- Sits on the top end of a caster's swivelling rod, passes the wheel's load into the mower's body, and keeps the rod from falling out when the nose is lifted.
- Datum: the rod's top end, z 0. The rod is 8 mm thick, with an M4 thread in its end.
- It moves in a bore of 16 mm, under a flat plastic roof at z 6.
- The rod's guide ends at z −14. The rod must drop 12 mm before it is caught there.
- It carries a ring magnet, 12 mm outside, 8.4 inside and 3 high, close under the roof but never touching it. A sensor above the roof notices when it drops.
- Load: 66 N, and 200 N in a knock, while turning with the rod.
- Dry inside the bore, apart from damp and dust; 120,000 a year.

The load has to go round the magnet, not through it. I make the cap a small cup whose rim bears on the roof at z 6, while the magnet is glued into a pocket with its top 1 mm lower, so that it can't slide up to the roof when the mower is turned over. The rim's area is about 60 mm², so 200 N gives 3.3 N/mm², modest for PA6-GF30. Its mean radius is only 6.8 mm, which keeps the drag on the swivel low.

A web 2 mm thick rests on the rod's end, and an M4 screw through it holds the cap, with its head inside the magnet's ring. Below the web a skirt 2 mm deep fits over the rod and centres the cap. The skirt ends at z −2, so it lands on the guide after 12 mm of drop.

Outside, the cap is 15.2 mm across and clears the bore by 0.4 mm all round. It is a plain two-part moulding.

The part in CadQuery (millimetres):

```python
"""Caster cap."""

import cadquery as cq

ROD_TOP = 149
TOWER_Z = 155


def turned(profile):
    """A profile of (radius, z) revolved about an upright axis."""
    return cq.Workplane("XZ").polyline(profile).close().revolve(360, (0, 0, 0), (0, 1, 0))


def make_caster_cap():
    """Keeps the rod in, carries the lift magnet and bears on the roof of the bore.

    Heights are from the ground: the rod's top end, z 0 in the brief, is at z 149 here.
    """
    return turned(
        [
            (4.05, ROD_TOP - 2),
            (7.6, ROD_TOP - 2),
            (7.5, TOWER_Z),
            (6.1, TOWER_Z),
            (6.05, ROD_TOP + 2),
            (2.2, ROD_TOP + 2),
            (2.2, ROD_TOP),
            (4.05, ROD_TOP),
        ]
    )


result = make_caster_cap()
```
